The platen of a bench-top probe station slides on two vertical posts and rests on its lift by weight alone. A cap on each post has to keep the platen from being pulled off.

- Post: 25 mm in diameter, hardened, with an M5 thread 10 mm deep in its top end.
- The sliding block has a 26 mm bore round the post. Above that bore is a recess 35 mm in diameter.
- At the platen's highest setting the recess's floor is 1.5 mm below the post's end, and the block's top 6.5 mm above it. The cap must not touch the block there.
- If someone lifts the whole station by its platen, two caps share 35 kg: 35 × 9.81 / 2 = 172 N each, upward.
- The cap is in plain view, and hands pass close to it.
- Yearly need: 120, two per station.

To hold the block, the cap must be wider than its 26 mm bore. To sink into the recess at full height, it must be narrower than 35 mm. At 34 mm it does both, with 0.5 mm all round.

If the station is lifted by its platen, the block bears on the ring between the bore and the cap's chamfer. That is 172 N on about 273 mm², or 0.6 MPa, so aluminium is ample.

One M5 screw down the middle holds the cap to the post's thread. Its head lies in a counterbore 10 mm wide and 5.5 mm deep, below the surface. The cap is 17 mm tall, and both rims have a 1 mm chamfer, as hands pass close by.

It is a plain round piece, so it is turned and counterbored from 6061 bar, then anodised black.

The part in CadQuery (millimetres):

```python
"""Post cap."""

import cadquery as cq

CLEARANCE = {2: 2.4, 2.5: 2.9, 3: 3.4, 4: 4.5, 5: 5.5, 6: 6.6}
COUNTERBORE = {2: 4.2, 2.5: 5, 3: 6, 4: 8, 5: 10}
SINK = {4: 5, 5: 5.5}  # the counterbore's usual depth
CAP_D, CAP_H = 34, 17


cap = (
    cq.Workplane("XY")
    .circle(CAP_D / 2)
    .extrude(CAP_H)
    .faces("<Z or >Z")
    .edges()
    .chamfer(1)
    .faces(">Z")
    .workplane(origin=(0, 0, CAP_H))
    .cboreHole(CLEARANCE[5], COUNTERBORE[5], SINK[5])
)

result = cap
```
